A ground steel stem, 3.98 mm h6, drives a row of twelve pipette pistons, and two of these bushes keep it square: over its 18 mm stroke, tilt may put the end pistons, 49.5 mm from the stem, out by at most 0.05 mm. They are held in a plastic housing that closes round them in two halves, in 5.56 mm bores that each open upward into a 7.1 mm recess; the recess floors are 40.6 mm apart, the upper recess is 1.1 mm high, and 2.5 mm is free below each floor. The lower one also supports a return spring of 6.7 mm outside diameter with up to 11 N. At two for each pipette, 40,000 are needed a year, for use in steam at 121 °C as well as at room temperature.

Tilt depends on the play and on the distance between the bushes, so each bush can be short. A 4 mm H7 bore gives 0.02 to 0.04 mm of play on the stem. At 3 mm long, the two bushes have their outer ends 43.7 mm apart, and the end piston is out by at most 0.04 / 43.7 × 49.5 = 0.045 mm.

The body is 5.6 mm across, 0.04 mm more than its seat, so the closed housing pinches it and adds no play of its own. A flange 7 mm across and 1 mm thick sets the height and carries the spring, which loads the plastic below with only 11 / 13.9 = 0.8 MPa.

Phosphor bronze runs well on ground steel and doesn't swell in steam, as many plastics would; with so little play that matters. The bush is turned from bar, with bore and outside cut in one chucking so that they are concentric, then parted off. A 0.2 mm chamfer at the bore's lower end leads the stem in.

The model, in CadQuery:

```python
"""Guide bush."""

import cadquery as cq

BUSH_BORE = 4
BUSH_D = 5.6
BUSH_H = 3
BUSH_FLANGE_D = 7
BUSH_FLANGE_H = 1


bush = (
    cq.Workplane("XY")
    .circle(BUSH_D / 2)
    .extrude(-BUSH_H)
    .faces(">Z")
    .workplane()
    .circle(BUSH_FLANGE_D / 2)
    .extrude(-BUSH_FLANGE_H)
    .faces(">Z")
    .workplane()
    .hole(BUSH_BORE)
    .faces("<Z")
    .edges(cq.selectors.RadiusNthSelector(0))
    .chamfer(0.2)
)

result = bush
```
